Inside a robot's wheel hub, the outer rings of two ball bearings must be kept against their shoulder. The datum is the outward face of the outer bearing.
- The bearing is a 61820, 125 mm outside. Its outer ring turns with the hub.
- The hub's bore is 124.97 mm and runs straight on past the bearing.
- A screwed-on flange closes the bore 11 mm from the datum.
- A circlip on the fixed spindle lies against the inner ring. It is 3 mm thick, and its lugs reach out to a diameter of 115.7 mm while the hub turns round them.
- The side force from the wheel is up to 700 N.
- The space is greased and sealed.
- It must go in and out by hand when the bearings are changed. 600 a year.

A plain ring between the flange and the outer ring does this job. The circlip holds only the inner ring, so without the spacer the wheel could slide along its bearings.

The ring is 11 mm long and 124.8 mm outside, which is 0.17 mm less than the bore, so it slides in by hand. Inside it measures 118 mm and passes the standing circlip lugs with 1.15 mm to spare all round. That leaves a wall of 3.4 mm, which bears on the outer ring only.

Strength decides nothing: 700 N on 1,300 mm² is about 0.5 MPa. C45 tube is chosen because it turns cleanly and keeps its length under the flange screws. Both faces matter, since their distance sets how the bearings are held. All four edges have a 0.5 mm chamfer, so that the ring enters easily and sits flat in the corners. It is blackened, which is enough in grease.

The part in CadQuery (millimetres):

```python
"""Bearing spacer. z runs outward along the wheel's axis; the datum, the outer bearing's outward face, is at z = 56."""

import cadquery as cq

LEAD_IN = 0.5
WHEEL_OUT = 77
HUB_BEARING = (100, 125, 13)
BEARING_Z = 30
CLIP_Z, SPACER_BORE = BEARING_Z + 2 * HUB_BEARING[2], 118
FLANGE_T = 10
FLANGE_Z = WHEEL_OUT - FLANGE_T

result = (
    cq.Workplane("XY", origin=(0, 0, CLIP_Z))
    .circle((HUB_BEARING[1] - 0.2) / 2)
    .circle(SPACER_BORE / 2)
    .extrude(FLANGE_Z - CLIP_Z)
    .edges("%CIRCLE")
    .chamfer(LEAD_IN)
)
```
